- Supports a cooling coil inside a chiller's bath, one hanger at the middle of each end wall. 4,000 a year.
- Datum: the wall's inner face, and the underside of the coil's lowest tube where it crosses the hanger.
- The tube is 8 mm across and its axis runs 10 mm from the wall. At one end it is level; at the other it climbs about 4°.
- Further turns lie above it, 11 mm apart and equally far from the wall.
- The coil is lowered in from above, after the hanger is on the wall.
- The coil weighs about 7 N, half on each hanger.
- The wall is 1 mm stainless sheet. The floor is at least 24 mm below the datum.
- It stays immersed in water or ethanol mix at -20 to +20 °C, and is rinsed with mild detergent.

The coil comes from above, so the hanger is a hook open at the top. It is a strip of 1 mm stainless 304, laser cut and bent twice: the same metal as the wall, so it can be welded on and needs no coating in the bath.

The tube's far side lies 14 mm from the wall and the hook's lip starts at 14.5 mm. That 0.5 mm lets the coil drop in, yet stops it from moving inward. The lip rises 8 mm above the seat, as high as the tube.

The back lies flat on the wall for the weld and is 25 mm high. It is only 1 mm thick, so the upper turns pass 5 mm in front of it.

The hook is 15 mm wide. Half the coil, 3.5 N, acts 9 mm from the back: 3.5 × 9 / (15 × 1² / 6) = 13 MPa, little for this steel.

The part in build123d (millimetres):

```python
"""Coil hanger."""

from itertools import pairwise
from build123d import *

SIDE = Plane.YZ
SKIN = 1
COIL_D = 8
COIL_GAP = 10


def strip(plane, path, span, t=SKIN, r=None):
    """Sheet that lies to the left of a path and is bent at each corner; span: its two edges on the third axis."""
    r, points = r or t, [Vector(p) for p in path]
    lefts = [(b - a).normalized().rotate(Axis.Z, 90) for a, b in pairwise(points)]
    sides = list(zip(lefts[:1] + lefts, lefts + lefts[-1:]))
    backs = [p + (a + b) * (t / (1 + a.dot(b))) for p, (a, b) in zip(points, sides)]
    start, end = sorted(v * sum(plane.z_dir) for v in span)
    with BuildPart() as sheet:
        with BuildSketch(plane.offset(start)) as section:
            Polygon(*points, *backs[::-1], align=None)
            for p, q, (a, b) in list(zip(points, backs, sides))[1:-1]:
                outer, inner = (p, q) if a.cross(b).Z > 0 else (q, p)
                fillet(section.vertices().sort_by_distance(outer)[0], r + t)
                fillet(section.vertices().sort_by_distance(inner)[0], r)
        extrude(amount=end - start, dir=plane.z_dir)
    return sheet.part


reach = COIL_GAP + COIL_D / 2 + SKIN + 0.5

result = strip(SIDE, [(-reach, 8), (-reach, -SKIN), (0, -SKIN), (0, 24)], (-7.5, 7.5))
```
